A scanning lidar stands on the lid of an indoor robot and has to be shielded from hands while it looks all round. 4,000 shields are needed a year. Heights are from the lidar's seat, on its axis.

- Seat: a round recess in the lid, 75.6 mm across
- Lidar: 41 mm across up to 21 mm high, then 39 mm at most; 42.5 mm high; it scans between 22 and 40 mm
- Fixing: M3 threads under the seat, on a 59 × 22 mm rectangle, screws from above
- Cap, bonded on: 64 mm square, its rim at 43 mm, its ceiling at 46.5 mm, 59 mm clear inside
- A person may push the cap sideways with 100 N
- As little of the scan as possible may be hidden
- It shows, so it is painted

Thin posts that still take a push call for metal, and the shape is too fine to mill 4,000 times a year. So it is die-cast in A380, drilled and painted.

Four corner posts, about 3.9 mm square, stand between a collar and a roof. Each hides about 10 degrees of the scan. With 25 N on each post and 25 mm between its ends, bending gives 25 × 12.5 / (3.9³ / 6) = 32 MPa, which is low for this alloy.

The collar is 75 mm across and 19 mm high, with a 2 mm wall, and drops into the lid's recess. Four lugs inside it carry the M3 screws' clamping force down to the seat. The 2.5 mm roof ends at 46.5 mm, so the cap's ceiling rests on it and is bonded there. The tower tapers by 6 degrees and the collar by 4, which lets both leave the die.

CAD program (CadQuery, mm):

```python
"""Lidar cage."""

import math
import cadquery as cq

INNER_WALL = 2.5
CLEAR = {3: 3.4, 4: 4.5, 5: 5.5, 6: 6.6}  # clearance holes
COLLAR_D = 75
SEAT_Z = 568
COLLAR_Z = 587
CAGE_Z = 611
HEIGHT = 617
CAGE_BOLTS = (59, 22)


def tan(degrees):
    return math.tan(math.radians(degrees))


def rod(d, length, draft):
    """A cone that stands on the seat and narrows on its way up."""
    return cq.Workplane(obj=cq.Solid.makeCone(d / 2, d / 2 - length * tan(draft), length))


collar, roof = COLLAR_Z - SEAT_Z, CAGE_Z - SEAT_Z + 1

cage_tower = (
    cq.Workplane("XY", origin=(0, 0, collar - 2))
    .placeSketch(cq.Sketch().rect(50.5, 50.5).vertices().fillet(2))
    .extrude(HEIGHT - INNER_WALL - COLLAR_Z + 2, taper=6)
)

gap = (
    cq.Sketch()
    .polygon([(-21.3, collar - 3), (21.3, collar - 3), (18.6, roof), (-18.6, roof), (-21.3, collar - 3)])
    .vertices(">Y")
    .fillet(3)
)

lugs = (
    cq.Workplane("XY", origin=(CAGE_BOLTS[0] / 2 + 4, CAGE_BOLTS[1] / 2, collar - 1))
    .placeSketch(cq.Sketch().rect(15, 7).vertices().fillet(3.3))
    .extrude(1 - collar, taper=2)
    .intersect(rod(COLLAR_D - 2, collar, 4))
    .mirror("YZ", union=True)
    .mirror("XZ", union=True)
)

cage = (
    rod(COLLAR_D, collar, 4)
    .faces(">Z")
    .edges()
    .chamfer(0.8)
    .cut(rod(COLLAR_D - 4, collar - 2, 4))
    .union(cage_tower)
)
for plane in ("XZ", "YZ"):
    window = cq.Workplane(plane).placeSketch(gap).extrude(40, both=True)
    cage = cage.cut(window.intersect(cage_tower))

bolt_holes = cq.Workplane("XY").rarray(*CAGE_BOLTS, 2, 2).circle(CLEAR[3] / 2).extrude(collar)
cage = cage.union(lugs).cut(bolt_holes)

result = cage
```
